Dust on a fibre end spoils an optical measurement. This cap closes the optical port of a handheld tester whenever no cord is plugged in, and stays tied to the instrument.

Datum: the port's mouth.

- The port is a tube with an M8 x 0.75 outside thread over its last 5 mm. Below that come a narrower neck and a 12 mm flange.
- Nothing inside the port stands above the mouth, and the cap must not touch the parts in there.
- The cap is pushed on and pulled off with gloved fingers, without turning.
- A cord 1 mm thick holds it, from a hole in the case 14 mm to one side.
- The case's corner guards rise 7 mm beyond the mouth; stay below them.
- 0 to 50 °C; 4,000 a year.

A push fit over a thread needs something soft, so the cap is moulded in TPE.

Its bore narrows from about 7.8 to 7.7 mm over the 5 mm of thread. On the 8 mm crests that is a squeeze of 0.2 to 0.3 mm, which holds by friction alone. A 0.5 mm chamfer starts it.

At the mouth the bore steps in to about 6.1 mm. The step seats on the port's rim, and the hollow beyond it keeps the roof 2.5 mm away from the mouth and the parts inside.

The cap is 9.5 mm high and 11 mm thick at the top, large enough for a glove. It ends 4.5 mm beyond the mouth, below the guards.

An eye 1.5 mm thick at the foot has a 1.5 mm hole for the cord. It is moulded in one with the cap.

The part in CadQuery (millimetres):

```python
"""Dust cap. Z = 0 is its open foot and Z points away from the case; the port's mouth lies at Z = 5."""

import math
import cadquery as cq

PORT_D = 8
PORT_OUT = 8.5
FLANGE_T = 2
RELIEF_L = 1.5
PLUG_D = 6.1
CAP_D = 11
CAP_H = 9.5
EYE_X = -7
EYE_D = 1.5


def cone(d, z0, z1, draft=0.5):
    """A boss: d across at z1, and wider toward its root at z0."""
    high = abs(z1 - z0)
    root = d / 2 + high * math.tan(math.radians(draft))
    return cq.Solid.makeCone(root, d / 2, high, cq.Vector(0, 0, z0), cq.Vector(0, 0, z1 - z0))


cap = (
    cq.Workplane(obj=cone(CAP_D, 0, CAP_H, 1))
    .faces(">Z").edges().fillet(1.2)
    .cut(cone(PORT_D - 0.3, 0, PORT_OUT - FLANGE_T - RELIEF_L))
    .cut(cone(PLUG_D, 0, CAP_H - 2))
)
cap = cap.faces("<Z").edges(cq.selectors.RadiusNthSelector(0)).chamfer(0.5)

# eye for the cord
eye = (
    cq.Workplane("XY")
    .center(EYE_X, 0)
    .moveTo(0.5, 0).slot2D(1 + EYE_D + 2.5, EYE_D + 2.5)
    .moveTo(0, 0).circle(EYE_D / 2)
    .extrude(1.5)
)

result = cap.union(eye)
```
